- Holds the bevel-gear end of a small cross shaft in a robot's wrist, so that shaft, bearing and gear can be put together on a bench and fitted as one.
- Datum: a faced pad on the aluminium housing, depths inward. Above it a circle 67 mm across is clear round the bore; a bearing boss stands at its edge.
- Housing: 46 mm bore, 62 mm deep, with four M4 threads on a 57 mm circle round it.
- A shim, nominally 0.5 mm, goes between pad and sleeve to set the gear mesh from outside.
- Ball bearing 15 × 32 × 9 mm, its gear-side face 55 mm deep. It must be held both ways. The shaft's own retaining ring, 22 mm across, turns just in front of it.
- The bevel gear, 43 mm across, sits beyond the sleeve and enters through the same bore.
- The shaft is 20 mm thick outside the bearing. A spur wheel turns from 11 mm above the pad.
- Gear force about 1.5 kN, with thrust of the same order, reversing. In oil. 1,500 a year.

The gear has to pass the housing bore, so the sleeve fills all of it and the 43 mm gear simply goes in ahead. I turn it from C45 and grind the outside to 45.97 mm and the bearing bore to 32 mm. The two must be concentric, or the mesh changes when the sleeve is turned.

With the nominal shim it reaches 59 mm into the bore, 3 mm short of the bore's end, so a thinner shim can still bring it further in. At the inner end a 4 mm lip with a 27 mm hole stops the bearing's outer ring and clears the retaining ring. Behind the bearing a 33.7 mm groove takes a circlip, so thrust is held both ways. The 32 mm bore runs on to the outer end, because bearing and shaft go in from there.

The flange, 66 mm across and 5.5 mm thick, has four 4.5 mm holes. On its shim it ends 6 mm above the pad, so the 4 mm screw heads stay 1 mm below the spur wheel.

The part in CadQuery (millimetres):

```python
"""Bearing sleeve. z runs outward from its inner end, which lies 59 below the housing's pad on the nominal shim."""

import cadquery as cq

EDGE = 0.5  # chamfer of a turned edge

BORE_GROOVE = (33.7, 1.3)
BEVEL_BEARING_SEAT = ((27, 4), (32, 13), (BORE_GROOVE[0], 13 + BORE_GROOVE[1]))
SLEEVE_D, SLEEVE_FLANGE = 46, (66, 5.5)
SLEEVE_BOLTS = (28.5, 45, 360, 4)  # radius, first angle, sweep and count
LENGTH = 65

body_r = (SLEEVE_D - 0.03) / 2
flange_r = SLEEVE_FLANGE[0] / 2
flange_z = LENGTH - SLEEVE_FLANGE[1]
(shoulder_d, shoulder_z), (seat_d, seat_z), (groove_d, groove_z) = BEVEL_BEARING_SEAT
shoulder_r, seat_r, groove_r = shoulder_d / 2, seat_d / 2, groove_d / 2

# The (r, z) line of the turned piece: up the outside, then down the bore
profile = [
    (body_r - EDGE, 0),
    (body_r, EDGE),
    (body_r, flange_z),
    (flange_r - EDGE, flange_z),
    (flange_r, flange_z + EDGE),
    (flange_r, LENGTH - EDGE),
    (flange_r - EDGE, LENGTH),
    (seat_r + EDGE, LENGTH),
    (seat_r, LENGTH - EDGE),
    (seat_r, groove_z),
    (groove_r, groove_z),
    (groove_r, seat_z),
    (seat_r, seat_z),
    (seat_r, shoulder_z),
    (shoulder_r + EDGE, shoulder_z),
    (shoulder_r, shoulder_z - EDGE),
    (shoulder_r, EDGE),
    (shoulder_r + EDGE, 0),
]

result = (
    cq.Workplane("XZ")
    .polyline(profile)
    .close()
    .revolve(360, (0, 0, 0), (0, 1, 0))
    .faces(">Z")
    .workplane(origin=(0, 0, LENGTH))
    .polarArray(*SLEEVE_BOLTS)
    .hole(4.5)
)
```
